Each turn of this part must move a specimen exactly 1 mm towards a blade in a chamber at -30 °C. Zero is the rear face of the carriage that holds it. A bronze nut 18 mm long travels ahead of that face, from 37–55 mm to 62–80 mm. A spring of 18 mm inside diameter surrounds the part between the nut and a 4 mm lip in the carriage, bored 16 mm. Behind zero come a 10 x 26 x 8 mm ball bearing, a bonded retaining collar of 10 mm bore and 6 mm length, and then a motor coupling of 8 mm bore that starts 14 mm back. The axial load is up to 102 N. Annual quantity: 400.

One bar, turned between centres, keeps thread, bearing seat and coupling end on one axis; any runout would show in the sections. I choose 303 stainless because it turns cleanly and does not rust in frost.

The thread is M10 x 1, for 1 mm a turn. It covers 32 to 84 mm ahead of zero, so the nut is fully engaged at both ends of its travel. Its lead angle is only about 2°, so the load cannot turn it back. At 102 N it needs roughly 100 N mm.

An 8 mm relief, 3 mm wide, lets the threading tool run out. A 14 mm shoulder, 4 mm long, turns freely inside the carriage's lip and stops against the bearing's inner ring.

Behind it the 10 mm seat is 14 mm long, exactly bearing plus collar, and is finished by grinding. The last 11 mm is 8 mm across for the coupling. Overall length is 109 mm.

The part in FreeCAD (millimetres):

```python
"""Lead screw. z runs back towards the motor; the carriage's rear face, the brief's zero, is at z = 102."""

import FreeCAD as App
import Part
from FreeCAD import Vector

CARRIAGE_END = 102
SPRING_END = CARRIAGE_END - 4
COLLAR_END = 116


def turned(*points):
    """Revolves an outline of (radius, z) about z."""
    outline = [Vector(r, 0, z) for r, z in points]
    face = Part.Face(Part.makePolygon(outline + outline[:1]))
    return face.revolve(Vector(0, 0, 0), Vector(0, 0, 1), 360)


def shaft(start, *steps, edge=0.5):
    """Steps of (diameter, end) along z, with both ends chamfered."""
    ends = [start, *(z for _, z in steps)]
    line = [(d / 2, z) for (d, _), a, b in zip(steps, ends, ends[1:]) for z in (a, b)]
    (r0, z0), (r1, z1) = line[0], line[-1]
    return turned((0, z0), (r0 - edge, z0), (r0, z0 + edge), *line[1:-1], (r1, z1 - edge), (r1 - edge, z1), (0, z1))


screw = shaft(18, (10, 70), (8, 73), (10, SPRING_END), (14, CARRIAGE_END), (10, COLLAR_END), (8, COLLAR_END + 11), edge=0.8)

result = screw
Part.show(result)
```
